Behind the deck of a laboratory robot lies its electronics bay. This panel closes the bay toward the samples and comes off for service. Heights count from the bench, x from the machine's middle.

- It lies against the front of a frame whose opening reaches x ±268 and up to z 362; below, the opening runs on past the deck.
- M4 threads in the frame: (±274, 130), (−274, 368) and (265, 368). The last takes a thumb screw.
- The deck ends 2 mm in front of the frame's face, with its top at z 115. Splashes must not run into the bay below that level.
- Side rails in the corners have a step at z 70 with a 6 mm inside radius, which the panel must clear.
- Two thin leads pass at (−120, 92), through a bought grommet for a 14 mm hole.
- It carries no load but a hand that wipes it with ethanol.
- The bay holds mains wiring, 120 or 230 V. Its sheet-metal chassis is earthed.
- Yearly need: 200.

A flat sheet does this job, so there is nothing to bend. I take 1.5 mm DC01 steel, laser-cut and powder coated. It weighs about 2 kg, and is stiffer than aluminium of the same thickness. In the 2 mm behind the deck it leaves 0.5 mm free.

The panel is 562 mm wide and ends at z 377. That laps the frame by 13 mm at each side and 15 mm at the top. Its lower edge goes down to z 76.5, well below the deck's top, so a splash over the deck's edge meets the panel's face. It stops there because the rails' corner radius reaches z 76.

Four 4.5 mm holes match the frame's threads. The 14 mm hole takes the grommet, which keeps the leads off the cut edge. The outer corners are rounded at 4 mm.

The panel's screws don't earth it. Coating lies under their heads and against the frame, so a mains wire that comes loose in the bay could make the panel live. An M4 x 10 steel stud is therefore welded to its back at (−240, 110), inside the frame's opening, and masked while the panel is coated. A green-and-yellow lead of 1.5 mm², 300 mm long, runs from there to the earthed chassis, with a serrated washer and a nut on the stud. That is long enough to lay the panel forward over the deck with its earth still on. I ask the chassis's designer for an M4 earth screw on bare metal in the floor below the stud, for this lead alone; the mains earth keeps its own.

The model, in FreeCAD:

```python
"""Rear wall."""

import FreeCAD as App
import Part
from FreeCAD import Vector

BACK = Vector(0, 1, 0)
SHEET = 1.5  # the panel's thickness
SMALL_GROMMET_HOLE = 14
BAY_FLOOR = 70
LEAD_WAY = (-120, 60)
WALL_WAY_Z = 92
SURROUND_Y = (268, 272)
WALL_HALF, WALL_TOP = 281, 377
EARTH_STUD_D, EARTH_STUD_L, EARTH_STUD_AT = 4, 10, (-240, 110)  # M4, welded to the back; no coating on it
CLEARANCE = {2.9: 3.4, 3: 3.4, 3.5: 4, 4: 4.5, 4.2: 4.8, 5: 5.5, 6: 6.6}

WALL_SCREWS = [(274, 130), (-274, 130), (-274, 368)]
WALL_THUMB_SCREW = (265, 368)


def rounds(reach, d, centres):
    """Cylinders along Y from reach[0] to reach[1], at centres (x, z)."""
    return [Part.makeCylinder(d / 2, reach[1] - reach[0], Vector(x, reach[0], z), BACK) for x, z in centres]


front = SURROUND_Y[0] - SHEET
bottom = BAY_FLOOR + 6.5
wall = Part.makeBox(2 * WALL_HALF, SHEET, WALL_TOP - bottom, Vector(-WALL_HALF, front, bottom))
wall = wall.makeFillet(4, [e for e in wall.Edges if e.BoundBox.YLength > SHEET / 2])

through = (front - 1, SURROUND_Y[0] + 1)
holes = rounds(through, SMALL_GROMMET_HOLE, [(LEAD_WAY[0], WALL_WAY_Z)])
holes += rounds(through, CLEARANCE[4], [*WALL_SCREWS, WALL_THUMB_SCREW])
wall = wall.cut(holes)

stud = rounds((SURROUND_Y[0], SURROUND_Y[0] + EARTH_STUD_L), EARTH_STUD_D, [EARTH_STUD_AT])
wall = wall.fuse(stud).removeSplitter()

result = wall
Part.show(result)
```
